Design the bracket that carries a lift motor off the front end of a drone's boom. Datum: the rotor's axis, y aft toward the boom, and the bracket's underside.

- **Motor:** hangs below on a 6 mm spacer, 46 mm across. Four M4 screws from above, on a 36 mm circle.
- **Boom clamp:** below, 42 wide and 30 long, centred at y 121. Four M4 screws from below on 32 × 18 mm.
- **Speed controller:** below. Two M3 screws from above at y 49 and 93.
- **Fairing:** upper half on M3 screws at y 30 and 121. Lower half on M3 screws at x 23, y 54 and x −23, y 88.
- **Room in the fairing, 6 mm above the underside:** half width 37 mm at y 30, 24 mm at y 136.

Full thrust is 105 N upward, with 3.2 N m of torque and constant vibration.

The fairing's upper half bolts to a flat top and all else to a flat underside, so this is a plate: 6 mm 7075-T6, water-jet cut, then drilled and tapped. A laser would leave fine cracks in 7075's edges, where fatigue starts. The clamp's and fairing's screws thread straight into it, which saves nuts inside a closed fairing. Motor and controller screws pass through clearance holes.

The plate is 54 mm wide from the rounded front end to y 94, enough for the fairing's screws at ±23. It then tapers to the clamp's 42 mm. Kept at full width, its corners at y 136 would stand at 27 mm, where the fairing leaves 24.

Bending is greatest at the clamp's front screws, 112 mm from the thrust: 105 × 112 = 11.8 N m. Their two 4 mm holes leave a section of 34 × 6 mm, or 58 MPa. That leaves 7075 a wide margin against fatigue. Stiffness matters more: the motor's end rises about 0.8 mm at full thrust. There is also a 10 mm hole on the rotor's axis.

CAD program (CadQuery, mm):

```python
"""Front motor plate."""

import math
import cadquery as cq

SIDES = (1, -1)  # port, starboard
CLEAR = {2: 2.4, 3: 3.4, 4: 4.5, 5: 5.5, 6: 6.6}  # clearance holes
CLAMP_W = 42
CLAMP_L = 30
CLAMP_HOLES = (32, 18)
CLAMP_AFT, CLAMP_AHEAD = 121, -73  # from a rotor's axis
PLATE_T, PLATE_W = 6, 54  # motor plates
CHANNEL_W = 42.5
POD_FRONT, POD_REAR = (-70, 200), (-112, 210)
POD_TOP_SCREWS = {POD_FRONT: (30, CLAMP_AFT), POD_REAR: (CLAMP_AHEAD, CLAMP_AFT)}
POST_BOSS = 4  # radius of bosses on the rear motor plate; this plate has none
POD_POSTS = {POD_FRONT: [(23, 54), (-23, 88)], POD_REAR: [(s * (CHANNEL_W / 2 + POST_BOSS), y) for s, y in ((-1, 54), (1, 84))]}
MOTOR_PCD = 36
ESC_Y = 71
ESC_HOLES = 44


def grid(x, y):
    return [(i * x / 2, j * y / 2) for i in SIDES for j in SIDES]


def circle_of(d, count=4, start=45):
    return [(d / 2 * math.cos(a), d / 2 * math.sin(a)) for a in (math.radians(start + 360 * k / count) for k in range(count))]


ESC_SCREWS = [(0, ESC_Y + s * ESC_HOLES / 2) for s in SIDES]


def plate_holes(ends):
    """The holes through a motor plate: x, y, diameter; those of 3 and 4 are tapped."""
    clamps = [CLAMP_AFT] if ends == POD_FRONT else [CLAMP_AHEAD, CLAMP_AFT]
    return ([(x, at + y, 4) for at in clamps for x, y in grid(*CLAMP_HOLES)] + [(0, y, 3) for y in POD_TOP_SCREWS[ends]]
            + [(x, y, CLEAR[4]) for x, y in circle_of(MOTOR_PCD)] + [(x, y, CLEAR[3]) for x, y in ESC_SCREWS])


wide, narrow, end = PLATE_W / 2, CLAMP_W / 2, CLAMP_AFT + CLAMP_L / 2
side = [(wide, 0), (wide, end - CLAMP_L - 12), (narrow, end - CLAMP_L), (narrow, end)]
plate = (
    cq.Workplane("XY")
    .polyline(side + [(-x, y) for x, y in side[::-1]])
    .threePointArc((0, -wide), (wide, 0))
    .close()
    .moveTo(0, 0)
    .circle(5)
)
for x, y, d in plate_holes(POD_FRONT) + [(x, y, 3) for x, y in POD_POSTS[POD_FRONT]]:
    plate = plate.moveTo(x, y).circle(d / 2)

result = plate.extrude(PLATE_T)
```
